Design the upright of a laboratory stand, on which clamps and rings slide and are locked by screws.

Heights are from the bench.
- It stands on a steel sheet 2.66 mm thick whose top is at 13 mm. The sheet has a D-shaped hole, 8.2 mm in diameter with its flat 3.1 mm from the centre.
- Under the sheet come a 2 mm washer with an 8.4 mm hole and a standard M8 nut, 6.8 mm high. Nothing may touch the bench.
- Fittings have 90 degree V seats, 20 mm high, for rods of 11 to 12.7 mm. The top one must be usable at 500 mm; nothing may stand above 700 mm.
- Bending moment at the foot: 5.2 N m. Screw tips press with up to 830 N.
- Customers fit it with one spanner.
- It is wiped with detergent and 70% ethanol.
- Yearly need: 30,000.

Screws and seats rub along this rod all its life, so I want a surface with no coating to lose: polished 304 stainless bar, 11.1 mm in diameter. In the full bar the bending stress is 5200 N mm / 135 mm³ = 39 MPa, which is low. The weak place is the stud's 6.4 mm neck: alone it would see 5200 N mm / 25.7 mm³ = 202 MPa, about the yield of annealed 304 (some 205 MPa). So the rod's shoulder must stay pressed on the sheet. Its ring, 11.1 mm outside and 8.2 mm inside, has 44 mm² and 95 mm³, and stays shut if the nut pulls with more than 5200 / 95 x 44 = 2400 N. The instructions must therefore ask for 6 N m on the nut, a pull of 40 N on a 150 mm spanner. That gives about 6 / (0.2 x 0.008) = 3750 N, and 3750 / 32 = 117 MPa in the neck, or some 160 MPa with the twist of tightening.

It rises 587 mm above the sheet, to 600 mm, and a fitting can stand well above the 500 mm asked for. A 1.5 mm chamfer at the top leads fittings on.

Both ends are turned. The foot is an M8 stud 12.5 mm long, which stops 0.5 mm above the bench. Its first 2.5 mm is a plain pilot that centres the rod in the sheet. Then comes a thread relief, 2 mm long and 6.4 mm in diameter, which falls almost wholly inside the washer, so the nut runs on full thread. A flat milled 3 mm from the axis keys the stud in the D hole, and one spanner does the job.

The model, in CadQuery:

```python
"""Rod. z = 0 is the top of the sheet, 13 mm above the bench; the stud points down."""

import cadquery as cq

CHAMFER = 0.5
BASE_H = 13
HEIGHT = 600
ROD_D = 11.112
ROD_CHAMFER = 1.5
STUD_D, STUD_L, STUD_PILOT, STUD_NECK, STUD_NECK_L = 8, 12.5, 2.5, 6.4, 2  # the thread's relief lies in the washer
STUD_FLAT = 3

thread = (
    cq.Workplane("XY", origin=(0, 0, -STUD_L))
    .circle(STUD_D / 2)
    .extrude(STUD_L - STUD_PILOT - STUD_NECK_L)
    .faces("<Z")
    .edges()
    .chamfer(1.5 * CHAMFER)
)
neck = cq.Workplane("XY", origin=(0, 0, -STUD_L)).circle(STUD_NECK / 2).extrude(STUD_L)
pilot = cq.Workplane("XY", origin=(0, 0, -STUD_PILOT)).circle(STUD_D / 2).extrude(STUD_PILOT)
flat = cq.Workplane("YZ", origin=(STUD_FLAT, 0, 0)).rect(2 * STUD_D, 4 * STUD_L).extrude(STUD_D)
stud = thread.union(neck).union(pilot).cut(flat)

rod = (
    cq.Workplane("XY")
    .circle(ROD_D / 2)
    .extrude(HEIGHT - BASE_H)
    .faces(">Z")
    .edges()
    .chamfer(ROD_CHAMFER)
    .union(stud)
)

result = rod
```
